- Two cable anchors in each robot hold the wrist's four leads, one on either side of a rolling joint. This part closes the anchor's open notch: 800 a year.
- Datum: the middle of the anchor plate's edge, which is 40 mm long and 8 thick.
- The notch in that edge is 20 wide and 18 deep.
- A split rubber insert, 20 × 20 before squeezing, lies in it with the leads. Its lips stand 1 mm over each face of the plate.
- M4 threads in the edge, 15 mm to either side of the middle.
- The closed notch must grip the leads against pull and twist as the joint rolls ±180°.
- Inside a closed housing, fitted by hand on the bench.

Closing the notch squeezes the rubber from 20 to 18 mm, and that squeeze is what grips the leads. The cap therefore only has to be flat and stiff over a 20 mm gap.

It is a strip of S235, 40 × 10 × 3 mm, laser-cut, deburred and zinc plated. The length matches the plate's edge. The width is the plate's 8 mm plus the insert's two 1 mm lips, so the whole rubber is pressed. Rubber keeps its volume, so what the squeeze displaces closes round the leads and swells out of the notch's two open faces, by about half a millimetre each.

Two 4.5 mm holes at ±15 mm take the M4 screws, with 2.75 mm of metal left to the nearest edges. The strip pulls down on to the plate's edge, so the plate sets the squeeze and not the fitter's hand. It has no top or bottom and cannot be fitted the wrong way round.

The part in build123d (millimetres):

```python
"""Anchor cap."""

import math
from typing import NamedTuple
from build123d import *

LEAD_IN = 0.5
CLEARANCE = {3: 3.4, 4: 4.5, 5: 5.5, 6: 6.6, 8: 9, 10: 11, 12: 13.5, 16: 18}
DRILL_POINT, TWIST_POINT = 140, 118


def corners(wide, high, centre=(0, 0)):
    return [(centre[0] + u * wide / 2, centre[1] + v * high / 2) for u, v in ((1, 1), (-1, 1), (-1, -1), (1, -1))]


ANCHOR_CAP, ANCHOR_CAP_SPOTS = (40, 10, 3), [(15, 0), (-15, 0)]
SLOT_TRAVEL = 4


class Seat(NamedTuple):
    """A machined round recess below the place's plane; with inner, a ring-shaped one."""
    place: Location
    across: float
    depth: float
    inner: float = 0
    lead_in: float = LEAD_IN


def point_of(drill, angle=DRILL_POINT):
    return drill / 2 / math.tan(math.radians(angle / 2))


def outline(points, radius=0, plane=Plane.XY):
    with BuildSketch(plane) as sketch:
        Polygon(*points, align=None)
        if radius:
            fillet(sketch.vertices(), radius)
    return sketch.sketch


def facing_up(points):
    """The same corners, anticlockwise."""
    turn = sum(a[0] * b[1] - a[1] * b[0] for a, b in zip(points, points[1:] + points[:1]))
    return points if turn > 0 else points[::-1]


def flat(points, radius=0, place=Location()):
    return place * outline(facing_up(list(points)), radius)


def oblong(wide, high, radius, place=Location()):
    return flat(corners(wide, high), radius, place)


def half_section(points, rounds=()):
    """A section of (radius, z) to revolve about z; rounds: (corner's index, radius)."""
    with BuildSketch() as sketch:
        Polygon(*facing_up(list(points)), align=None)
        for index, radius in rounds:
            fillet(sketch.vertices().sort_by_distance((*points[index], 0))[0], radius)
    return Plane.XZ * sketch.sketch


def spun(points, rounds=(), place=Location()):
    with BuildPart() as part:
        revolve(half_section(points, rounds), Axis.Z)
    return place * part.part


def hole_section(h):
    points = [(0, 0)]
    if h.sink:
        points += [(h.sink / 2, 0), (h.sink / 2, -h.sink_deep)]
    top = -h.sink_deep
    if h.tap:
        points += [(h.tap / 2, top), (h.tap / 2, -h.thread)]
        top = -h.thread
    if h.ream:
        pilot = h.drill - 0.2
        floor = [(0, -h.depth - point_of(pilot, TWIST_POINT))] if h.jig else [(pilot / 2, -h.depth - 1), (0, -h.depth - 1 - point_of(pilot))]
        return points + [(h.drill / 2, top), (h.drill / 2, -h.depth), (pilot / 2, -h.depth), *floor]
    return points + ([(h.drill / 2, top), (h.drill / 2, -h.depth), (0, -h.depth - point_of(h.drill))] if h.drill else [(0, top)])


def machine(*features):
    """Cuts seats and holes out of the piece being built."""
    for f in features:
        if isinstance(f, Seat):
            r, c = f.across / 2, f.lead_in
            mouth = [(r, -c), (r + c, 0)] if c else [(r, 0)]
            add(spun([(f.inner / 2, 0), (f.inner / 2, -f.depth), (r, -f.depth), *mouth], place=f.place), mode=Mode.SUBTRACT)
        else:
            tool = spun(hole_section(f))
            add([f.place * Pos(*spot) * tool for spot in f.spots], mode=Mode.SUBTRACT)


def pierced(sketch, spots=(), across=0, slots=(), windows=()):
    with BuildSketch() as face:
        add(sketch)
        if spots:
            with Locations(*spots):
                Circle(across / 2, mode=Mode.SUBTRACT)
        for spot, wide, angle in slots:
            with Locations(spot):
                SlotCenterToCenter(SLOT_TRAVEL, wide, rotation=angle, mode=Mode.SUBTRACT)
        for window in windows:
            add(window, mode=Mode.SUBTRACT)
    return face.sketch


def plate(face, thick, *cuts):
    with BuildPart() as part:
        extrude(face, thick, dir=(0, 0, 1))
        machine(*cuts)
    return part.part


def anchor_cap_face():
    return pierced(oblong(*ANCHOR_CAP[:2], 2), ANCHOR_CAP_SPOTS, CLEARANCE[4])


result = plate(anchor_cap_face(), ANCHOR_CAP[2])
```
